A window cleaning robot walks and scrubs on two round mops, and this ring carries the cloth of one; users pull it off to wash the cloth and push it back at any angle. Its drive disc is 106 mm across, with a foot that stands 6 mm off the glass, an upper edge 8.8 mm above the foot, and twelve pointed dogs, 2.4 mm wide, at 47.4 to 51 mm radius, whose tips end 0.4 mm above the foot's plane. The cloth is 4 mm thick with an elastic hem; the other mop's centre is 136 mm away, and the robot's floor lies 18 mm off the glass. Air is sucked through cloth and ring, pressing them on with 30 N, the disc turns with up to 2.5 N m, and 60,000 rings are needed yearly.

The ring has to snap, grip the cloth and let air through, all in one cheap ABS moulding.

- It is 127 mm across. With 4 mm of cloth all round the mop measures 135 mm, which leaves 1 mm to its neighbour. The rim is rounded, so the elastic draws the hem in behind it.
- Eight catches, 1.2 mm thick and about 9 mm long, bend 0.5 mm over the disc's edge: 1.5 x 1.2 x 0.5 / 9² = 1.1 % strain, mild enough for repeated use. A 30 degree lead-in eases them on, and a 60 degree ramp lets them go.
- Windows under the catches open toward the cloth, so the mould forms the barbs without side cores.
- Sixty pointed teeth take the disc's dogs every 6 degrees.
- Two hoops and twelve spokes, 2 mm high, keep the cloth flat and leave the rest open to air.
- Small pips under the rim bite into the cloth and drive it.

The part in CadQuery (millimetres):

```python
"""Pad ring."""

import math
import cadquery as cq

DRAFT = 0.75  # on hidden moulded faces
PAD_D = 135
PAD_H = 17
CLOTH_T = 4
RING_LAND_R, RING_LAND_Z, RING_SPOKES, RING_RIBS = 47, 6, 12, 24
DISC_R = 53
DISC_Z = 14.8
RING_BORE_R, RING_CATCHES, CATCH_W, CATCH_T, CATCH_BARB, CATCH_TOP = DISC_R + 0.2, 8, 8, 1.2, 0.5, 16.8
CATCH_LEAD_IN, CATCH_RELEASE, CATCH_ROOT = 30, 60, 0.6  # degrees from the axis, and the radius at its root
RING_TEETH, TOOTH_R, TOOTH_W, TOOTH_TOP, TOOTH_POINT = 60, (47.2, 50.1), 2.2, 11.8, 1.8  # pointed, so that the disc's dogs find a gap at any angle
PIP_R = 57
PIP_D = 2.4
PIP_H = 0.8


def slope(height, draft=DRAFT):
    return abs(height) * math.tan(math.radians(draft))


def drafted(x0, x1, width, z0, z1):
    """A block from x0 to x1 that runs from z0 to z1; it narrows on the way."""
    plane = cq.Plane(origin=((x0 + x1) / 2, 0, z0), xDir=(1, 0, 0), normal=(0, 0, z1 - z0))
    return cq.Workplane(plane).rect(x1 - x0, width).extrude(abs(z1 - z0), taper=DRAFT)


def around(part, count, start=0):
    """Copies of a part, evenly turned about the axis."""
    return cq.Workplane("XY").polarArray(0, start, 360, count).eachpoint(lambda loc: part.val().moved(loc))


def pointed_tooth(inner, outer, width, root, tip):
    """A radial tooth that runs from the height root to a point at the height tip."""
    shoulder = tip - math.copysign(TOOTH_POINT, tip - root)
    flank = [(width / 2, root), (width / 2 - slope(shoulder - root), shoulder), (0.1, tip)]
    return (
        cq.Workplane("YZ", origin=(inner, 0, 0))
        .polyline(flank + [(-y, z) for y, z in flank[::-1]])
        .close()
        .extrude(outer - inner)
        .intersect(drafted(inner, outer, 2 * width, root, tip))
    )


def below(x0, x1, x, z, rise):
    """The room under a sloping line through (x, z), from x0 to x1."""
    return (
        cq.Workplane("XZ")
        .polyline([(x0, 0), (x1, 0), (x1, z + (x1 - x) * rise), (x0, z + (x0 - x) * rise)])
        .close()
        .extrude(CATCH_W, both=True)
    )


def catch_window():
    """The room under a catch's barb, open toward the cloth; its roof is the ramp that lets the disc go."""
    ramp = math.radians(CATCH_RELEASE)
    window = drafted(DISC_R - CATCH_BARB - 0.6, RING_BORE_R + 0.1, CATCH_W + 0.4, CLOTH_T, CATCH_TOP)
    return window.intersect(below(DISC_R - 2, DISC_R + 1, DISC_R, DISC_Z, -1 / math.tan(ramp)))


def pad_catch():
    """A finger 9 mm long that bends by 1.1 % over the disc's rim: the eight go on with 40 N, hold 125 N, and peel off with 35 N."""
    tip, back, lead_in = DISC_R - CATCH_BARB, RING_BORE_R + 0.1 + CATCH_T, math.radians(CATCH_LEAD_IN)
    tip_z = DISC_Z + CATCH_BARB / math.tan(math.radians(CATCH_RELEASE))
    finger = drafted(tip - 0.2, back, CATCH_W, RING_LAND_Z, CATCH_TOP).intersect(
        below(tip - 0.5, back + 0.5, tip, tip_z, 1 / math.tan(lead_in))
    )
    root = (  # the radius at its root
        cq.Workplane("XZ")
        .moveTo(back - 0.1, RING_LAND_Z)
        .rect(CATCH_ROOT + 0.1, CATCH_ROOT, centered=False)
        .extrude(CATCH_W / 2 - 0.1, both=True)
        .cut(
            cq.Workplane("XZ")
            .moveTo(back + CATCH_ROOT, RING_LAND_Z + CATCH_ROOT)
            .circle(CATCH_ROOT + 0.01)
            .extrude(CATCH_W, both=True)
        )
    )
    return finger.union(root).cut(catch_window())


middle, edge, top = PAD_H / 2, PAD_H / 2 - CLOTH_T, PAD_H - CLOTH_T
centre, bore = PAD_D / 2 - PAD_H / 2, RING_BORE_R
catch_start = 180 / RING_RIBS  # each between two ribs


def rim(angle):
    a = math.radians(angle)
    return centre + edge * math.cos(a), middle + edge * math.sin(a)


pad_ring = (
    cq.Workplane("XZ")
    .moveTo(centre, CLOTH_T)
    .threePointArc(rim(-20), rim(50))
    .lineTo(centre + 1.8, rim(50)[1])
    .lineTo(centre + 1.7, RING_LAND_Z)
    .lineTo(bore + 1.5, RING_LAND_Z)
    .lineTo(bore + 1.4, top)
    .lineTo(bore + 0.7, top)
    .lineTo(bore + 0.1, top - 1)
    .lineTo(bore, RING_LAND_Z)
    .lineTo(RING_LAND_R + 0.05, RING_LAND_Z)
    .lineTo(RING_LAND_R, CLOTH_T)
    .close()
    .revolve(360, (0, 0, 0), (0, 1, 0))
)
pad_ring = (
    pad_ring.union(around(drafted(bore + 1, centre + 2.2, 1.3, RING_LAND_Z, top - 2), RING_RIBS))
    .cut(around(drafted(bore - 1, bore + 3, CATCH_W + 3, top, RING_LAND_Z), RING_CATCHES, catch_start))
    .cut(around(catch_window(), RING_CATCHES, catch_start))
    .union(around(pad_catch(), RING_CATCHES, catch_start))
)

# the grid that holds the cloth flat
grid = (
    cq.Workplane("XY", origin=(0, 0, CLOTH_T))
    .polarArray((13 + RING_LAND_R + 1) / 2, 0, 360, RING_SPOKES)
    .rect(RING_LAND_R + 1 - 13, 2.4)
    .extrude(RING_LAND_Z - CLOTH_T)
)
for r in (30, 13):
    grid = grid.union(
        cq.Workplane("XY", origin=(0, 0, CLOTH_T)).circle(r + 1).circle(r - 1).extrude(RING_LAND_Z - CLOTH_T)
    )
pad_ring = pad_ring.union(grid)

tooth = pointed_tooth(*TOOTH_R, TOOTH_W, RING_LAND_Z, TOOTH_TOP)
pad_ring = pad_ring.union(around(tooth, RING_TEETH, 180 / RING_TEETH))

pip = cq.Workplane(
    obj=cq.Solid.makeCone(
        PIP_D / 2, PIP_D / 2 - slope(PIP_H, 40), PIP_H, cq.Vector(PIP_R, 0, CLOTH_T), cq.Vector(0, 0, -1)
    )
)
pad_ring = pad_ring.union(around(pip, RING_RIBS))

result = pad_ring
```
